Two steel plates, each 3 mm thick, form the cam of a switch in an indoor bus plug. They must stand 6 mm apart and turn as one. Two of these spacers join them, at radii of 32 and 30 mm on roughly opposite sides of the cam's axis, through 5.2 mm holes.

The front plate slides against the wall of the box, so nothing may stand out of its front face. Behind the rear plate there is space.

One spacer also works the interlock. A bar 3 mm thick runs between the plates, 2 mm in front of the rear one. Its slot is 8.6 mm wide, and the spacer must fill that with a little play. With the cover open the bar lifts, and its slot traps the spacer and so holds the switch off; with the cover shut, the spacer swings the bar aside as the switch goes on.

The handle's torque passes from the front plate to the rear one through the pair. A pull of 130 N at 185 mm gives 130 × 185/(32 + 30) = 388 N across each. The worst is the same pull while the bar holds the cam: the spacer in its slot, the one at 32 mm, then takes up to 130 × 185/32 = 752 N alone. With two per plug and 3,000 plugs, we need 6,000 a year.

One piece has to space the plates, hold them together and work the interlock, so it is a rivet with a collar. The collar is 6 mm long, which sets the gap, and 8 mm across, which leaves 0.3 mm a side in the bar's slot.

A 5 mm tail at each end goes through its plate. Even if one tail took the whole 752 N, the shear stress in it would be 752/19.6 = 38 MPa, so soft steel is enough, and soft steel is what lets the tails be set cold.

The two ends are set differently. The front tail fills a 90° countersink, 8 mm across, and finishes flush, because that plate slides on the wall. The rear one has space and gets a domed head, 8 mm across and 1.5 mm high.

At 6,000 a year the blank is cold headed, with the collar upset between two dies, from unleaded C10C. It is zinc plated before the tails are set at assembly.

The model, in build123d:

```python
"""Spacer rivet. As set: countersunk flush in the front cam."""

from build123d import *

LEVER = 3
PIVOT_D = 8
CAM_GAP = 6
UP = (Align.CENTER, Align.CENTER, Align.MIN)
DOWN = (Align.CENTER, Align.CENTER, Align.MAX)


def dome(d, height, rim=0):
    with BuildPart() as head:
        with BuildSketch(Plane.XZ):
            with BuildLine():
                crown = TangentArc((0, height), (d / 2, rim), tangent=(1, 0))
                Polyline(crown @ 1, *[(d / 2, 0)] * (rim > 0), (0, 0), crown @ 0)
            make_face()
        revolve(axis=Axis.Z)
    return head.part


with BuildPart() as rivet:
    Cylinder(PIVOT_D / 2, CAM_GAP, align=UP)
    with Locations((0, 0, CAM_GAP / 2)):
        Cylinder(2.5, CAM_GAP + 2 * LEVER)
    with Locations((0, 0, CAM_GAP + LEVER)):
        Cone(2.5, 4, 1.5, align=DOWN)
    with Locations((0, 0, -LEVER)):
        add(dome(8, 1.5, 0.6), rotation=(180, 0, 0))

result = rivet.part
```
